- Round side wall of a chamber in which a 200 mm wafer is scrubbed, rinsed and spun dry at 2,500 rpm.
- Datum: the spindle's axis, and the rim of the PVDF floor on which the wall stands; y back, z up.
- The floor's round spigot has a radius of 228.2. A lift-off top rests at z 294.
- At the rear a PVDF brush bay opens into the chamber. The outer faces of its sides lie at x ±139 and begin at y 181.
- At the front a PVDF neck fits against the wall's outside. Its wafer slit is 239 wide, from z 183 to 232.5; its sill falls inward to z 181 at the ends and must drain into the chamber.
- Water, dilute ammonia, surfactant and isopropanol, 18 to 40 °C. It should not burn readily.
- A wafer that breaks loose carries ½ × (½ × 0.053 × 0.1²) × 262² = 9 J.
- 25 chambers a year.

Three welded neighbours and a risk of burning solvent point to PVDF sheet. It welds to floor, bay and neck, resists all four liquids and does not burn readily. A mould for a part this size would never pay at 25 a year.

I cut a strip of 8 mm sheet and bend it hot over a drum to an inside radius of 228.5, which slips over the floor's spigot with 0.3 of play. Hot, it keeps its curve; cold, it would spring back and load the welds. That 8 mm also stops a loose wafer's 9 J is still to be tested.

The ring covers 285 degrees and ends at the bay. Its square-cut ends leave a groove of about 37 degrees beside the bay's sides, which takes the weld.

The slit is milled after the wall is welded to floor and bay, because bending and welding would distort it. It is 239 x 52, with its lower edge at z 180.5, just under the lowest point of the neck's sill, so no lip holds water back.

CAD program (build123d, mm):

```python
"""Bowl wall."""

import math
from build123d import *

DECK_Z = 952
DECK_T = 8
DECK_TOP = DECK_Z + DECK_T
BOWL_R = 228.5
BOWL_WALL = 8
BAY_HALF = 131
BOWL_OUT = BOWL_R + BOWL_WALL
FLOOR_RIM = 8
WALL_ARC = 360 - 2 * math.degrees(math.asin((BAY_HALF + BOWL_WALL) / BOWL_R))
WALL_Z, WALL_TOP = DECK_TOP + FLOOR_RIM, 1262
WAFER_Z = 1160
SLIT, SLIT_R = (239, 49), 6  # width and height of the neck's level cut, whose bottom lies 0.5 above the outer edge of its sloping sill; the cutter's radius in the corners
SLIT_Z = WAFER_Z + 16
SLIT_STEP = 3


def slab(size, radius, zs, about=(0, 0), plane=Plane.XY, mode=Mode.ADD):
    """A rectangle with round corners, between two heights over the plane."""
    with BuildSketch(plane.offset(min(zs)), mode=Mode.PRIVATE) as outline:
        with Locations(about):
            RectangleRounded(size[0], size[1], radius) if radius else Rectangle(size[0], size[1])
    extrude(outline.sketch, abs(zs[1] - zs[0]), dir=plane.z_dir, mode=mode)


def window(size, radius, zs, about=(0, 0), plane=Plane.XY):
    slab(size, radius, zs, about, plane, Mode.SUBTRACT)


with BuildPart() as wall:
    with BuildSketch(Plane.XZ.rotated((0, 0, 270 - WALL_ARC / 2))):
        with Locations((BOWL_R, 0)):
            Rectangle(BOWL_WALL, WALL_TOP - WALL_Z, align=Align.MIN)
    revolve(axis=Axis.Z, revolution_arc=WALL_ARC)
    window((SLIT[0], SLIT[1] + SLIT_STEP), SLIT_R, (0, BOWL_OUT), (0, SLIT_Z - SLIT_STEP / 2 - WALL_Z), Plane.XZ)

result = wall.part
```
